The cell needs an outer skin that insulates its steel can and holds the end pieces on. The bare can is the cell's negative pole ahead of its protection circuit, and users carry cells among keys. Our line doses no glue.

Heights are from the outer face of the negative plate, on the axis.

- Negative plate: 16.2 mm across. A spring up to 12 mm across must reach it.
- Can: 18 mm across, up to 60.7 mm.
- Two flat strips, 3 mm wide, run up the side 70° apart, their outer faces 9.15 mm from the axis.
- Board holder: from 60.85 to 63.4 mm. Its foot is 16.5 mm across and widens to 18 mm. Two gas ports in the foot must open when hot gas reaches them.
- Top washer: 16.8 mm across, upper face at 63.6 mm. The positive button passes through it and ends at 64.9 mm. It must stand at least 1 mm clear of your part.

The finished cell may be at most 18.6 mm across anywhere. Use is at -10 to 45 °C, and we make 5 million cells a year.

Room is tightest over the side strips, whose corners lie 9.27 mm from the axis. With a film 0.1 mm thick the cell measures 18.5 mm there; with 0.2 mm it would measure 18.7 mm and jam. Elsewhere the cell measures 18.2 mm.

I use PET shrink tube, cut to length, slid on and shrunk in hot air. It grips the end pieces without glue, and hot gas can melt it over the ports.

The tube shrinks over both ends. At the bottom it leaves a 14 mm opening, 1 mm clear of the spring all round, and laps the negative plate by 1.1 mm. At the top the opening is 13.2 mm, and the film laps the washer by 1.8 mm. The button still stands 1.2 mm above it.

Between the can's shoulder and the holder's narrow foot the film sinks in by about 0.2 mm, which forms a shallow waist. The can is covered over its whole length, since a key touching it could bypass the protection.

The part in build123d (millimetres):

```python
"""Sleeve. As shrunk: it sinks in between the can's shoulder and the board holder.

z = 0 is the sleeve's lower face, 0.1 below the negative plate's outer face, so heights here are 0.1 more than the brief's.
"""

from build123d import *

LENGTH, CAN_R = 65, 9  # cell 18650: 18.0 to 18.6 over the sleeve, 65 over the poles
STEEL = 0.25
PAPER = 0.15
TAPE = 0.05
PET = 0.2
STRIP_W = 3
STRIP_T = 0.1
FILM, SLEEVE_EDGE, TOP_OPENING = 0.1, 0.7, 13.2
WAIST_DOWN, WAIST_W, WAIST_DEPTH = 2.7, 1.8, 0.25
BUTTON_H = 1.5
BASE_OPENING = 14
RIDGE_RUNOUT = 0.2
BOARD_T = 0.8
STRIP_ANGLE = 55
MINUS_ANGLE = 125
Z_BASE_PAD = FILM + STEEL
Z_CAN = Z_BASE_PAD + 2 * PAPER
Z_WASHER = LENGTH - BUTTON_H
Z_BUTTON = Z_WASHER - STEEL
Z_BOARD = Z_BUTTON - BOARD_T
SLEEVE_H = Z_WASHER + PET + FILM
HALF = STRIP_T / 2
STRIP_DROP = Z_BOARD - Z_BASE_PAD - HALF
LINK_DROP = Z_BOARD - Z_CAN + HALF


def wrapped(inset):
    """All that lies within the sleeve's outer face, less an inset."""
    r, edge, waist = CAN_R + FILM - inset, SLEEVE_EDGE - inset, SLEEVE_H - WAIST_DOWN
    with BuildPart() as body:
        with BuildSketch(Plane.XZ):
            with BuildLine():
                side = FilletPolyline((0, inset), (r, inset), (r, waist - WAIST_W / 2), (r - WAIST_DEPTH, waist), (r, waist + WAIST_W / 2),
                                      (r, SLEEVE_H - inset), (0, SLEEVE_H - inset), radius=[edge, WAIST_W, WAIST_W / 2, WAIST_W, edge])
                Line(side @ 1, side @ 0)
            make_face()
        revolve(axis=Axis.Z)
        for angle, drop in ((STRIP_ANGLE, STRIP_DROP + HALF), (MINUS_ANGLE, LINK_DROP + HALF)):  # ridges over the strips
            with BuildPart(Rot(Z=angle) * Pos(r + TAPE + STRIP_T, 0, Z_BOARD - drop / 2)) as ridge:
                Box(STRIP_W, STRIP_W + 2 * edge, drop + 2 * (RIDGE_RUNOUT + FILM - inset), align=(Align.MAX, Align.CENTER, Align.CENTER))
                fillet(ridge.edges(), edge)
    return body.part


with BuildPart() as sleeve:
    add(wrapped(0))
    add(wrapped(FILM), mode=Mode.SUBTRACT)
    Cylinder(BASE_OPENING / 2, 4 * FILM, mode=Mode.SUBTRACT)
    with Locations((0, 0, SLEEVE_H)):
        Cylinder(TOP_OPENING / 2, 4 * FILM, mode=Mode.SUBTRACT)

result = sleeve.part
```
